In a hand-squeezed duct cutter, a pawl that pushes the blade's teeth hangs on this pin in the moving handle. The handle has two cheeks with 5.03 mm holes, each running from 4.7 to 10.1 mm from the mid-plane; between them are the pawl's two eyes, with the same bore and 8.8 mm over their outsides, and a spring coil of 6.2 mm bore. Up to 3.4 kN crosses the joint at every squeeze, outdoors. The pin may turn but must not come out, and must stay within 7 mm of its axis and 15 mm of the mid-plane; 20,000 are needed yearly.

The pin works in double shear: 3,400 / (2 x 19.2 mm²) = 89 MPa on a 4.95 mm shank. Bending is the harder test: each half of the load passes from the middle of a 1.7 mm thick eye to the middle of its cheek, 3.85 mm further out, which gives up to 1,700 x 3.85 / 11.9 mm³ = 550 MPa. Soft wire could bend at that, and the pawl rocks on the pin under load, so it is hardened and tempered to a tensile strength of at least 1,000 MPa, which yields at about 900. I use 23MnB4 wire, cold headed, with a rolled groove, then hardened and plated.

An 8 mm head, 1.8 mm thick, holds one side. It takes about 4.5 mm of wire, less than one diameter, so one blow forms it. On the other side a 4 mm groove, 0.8 mm wide, takes a standard E-clip. That lets the pin be passed through the pawl and spring and secured without riveting against the cast handle.

From head to groove is 20.7 mm, against 20.2 mm over the cheeks, so the pin stays free to turn after the handle is coated. The groove lies outside the cheeks, away from the shear planes. A 0.35 mm chamfer leads the pin in.

CAD program (CadQuery, mm):

```python
"""Pawl pin. z = 0 is under the head and z runs toward the clip; with the pin centred, the handle's mid-plane is at z = 10.35."""

import cadquery as cq

CHAMFER = 0.35
PIN_HEAD = 8
PIN_HEAD_T = 1.8
PIN_ROUND = 0.8
PIN_SHANK, PIN_GRIP, PIN_L = 4.95, 20.7, 23.1
CLIP_GROOVE = 4
GROOVE_W = 0.8

r, groove = PIN_SHANK / 2, CLIP_GROOVE / 2

result = (
    cq.Workplane("XZ")
    .moveTo(0, -PIN_HEAD_T)
    .lineTo(PIN_HEAD / 2 - PIN_ROUND, -PIN_HEAD_T)
    .tangentArcPoint((PIN_HEAD / 2, -PIN_HEAD_T + PIN_ROUND), relative=False)
    .lineTo(PIN_HEAD / 2, 0)
    .lineTo(r, 0)
    .lineTo(r, PIN_GRIP)
    .lineTo(groove, PIN_GRIP)
    .lineTo(groove, PIN_GRIP + GROOVE_W)
    .lineTo(r, PIN_GRIP + GROOVE_W)
    .lineTo(r, PIN_L - CHAMFER)
    .lineTo(r - CHAMFER, PIN_L)
    .lineTo(0, PIN_L)
    .close()
    .revolve(360, (0, 0, 0), (0, 1, 0))
)
```
